Please design the panel that closes the front of the robot's tower. It carries nothing, but people lean on it, and it is wiped with disinfectant every day. We build 50 a year.

Heights are from the top edge of the cover below, widths from the tower's midplane. The cap above starts at 489 mm and has corners of about 20 mm radius. Behind the panel stands the edge of a steel plate, 20 mm wide on the midplane, with M3 threads at 39 and 416 mm. The side panels' outer faces lie 70 mm from the midplane, and their front edges 24.5 mm behind the steel edge. From 484 mm up, a block 135 mm wide fills the tower; its front lies 2.5 mm behind the steel edge, and its front corners have 20 mm radius. The surfaces should run on flush, with even gaps.

A flush front between two side panels suggests a shallow U, 140 mm wide over its flanges. The 135 mm block inside its top leaves 2.5 mm for each wall, so that is the sheet: 5052-H32, which bends well, laser-cut, bent and painted white.

The corners have 20 mm outside radius, to run on into the cap's. The flanges reach 26 mm back from the front face and stop 1 mm short of the side panels. The panel is 487.5 mm high, which leaves 1 mm over the cover and 0.5 mm under the cap.

The back of the front face lies directly on the steel edge, so a leaning hand pushes on steel along the middle. Two countersunk M3 screws hold it there. Their heads sink fully into the 2.5 mm sheet and leave nothing for a cloth to catch on.

The part in CadQuery (millimetres):

```python
"""Tower front. Heights (z) are from the floor: the top edge of the cover below lies at z = 581. The midplane is y = 0, and the front face lies at x = -190 and looks toward -x."""

import cadquery as cq

PANEL_T = 2.5
TOWER_X, TOWER_Y, TOWER_R, TOWER_FOOT = (-190, 362), 70, (20, 12), 582
TOWER_TOP = 1108
PANEL_TOP = 38.5
STRIP_X = (-163, -77)
SCREW, SCREW_CLEAR = 3, 3.4
FRONT_BOLTS = (620, 997)


def u_block(inset):
    """A block with two rolled front corners, inset from the tower's front and sides."""
    front = TOWER_X[0] + inset
    depth = STRIP_X[0] - 1 - front
    height = TOWER_TOP - PANEL_TOP - TOWER_FOOT
    return (
        cq.Workplane("XY", origin=(front, 0, TOWER_FOOT))
        .box(depth, 2 * (TOWER_Y - inset), height, centered=(False, True, False))
        .edges("|Z and <X")
        .fillet(TOWER_R[0] - inset)
    )


def make_tower_front():
    panel = u_block(0).cut(u_block(PANEL_T))
    front = cq.Plane(origin=(TOWER_X[0], 0, 0), xDir=(0, -1, 0), normal=(-1, 0, 0))
    return (
        panel.copyWorkplane(cq.Workplane(front))
        .pushPoints([(0, z) for z in FRONT_BOLTS])
        .cskHole(SCREW_CLEAR, 2 * 1.12 * SCREW, 90)
    )


result = make_tower_front()
```
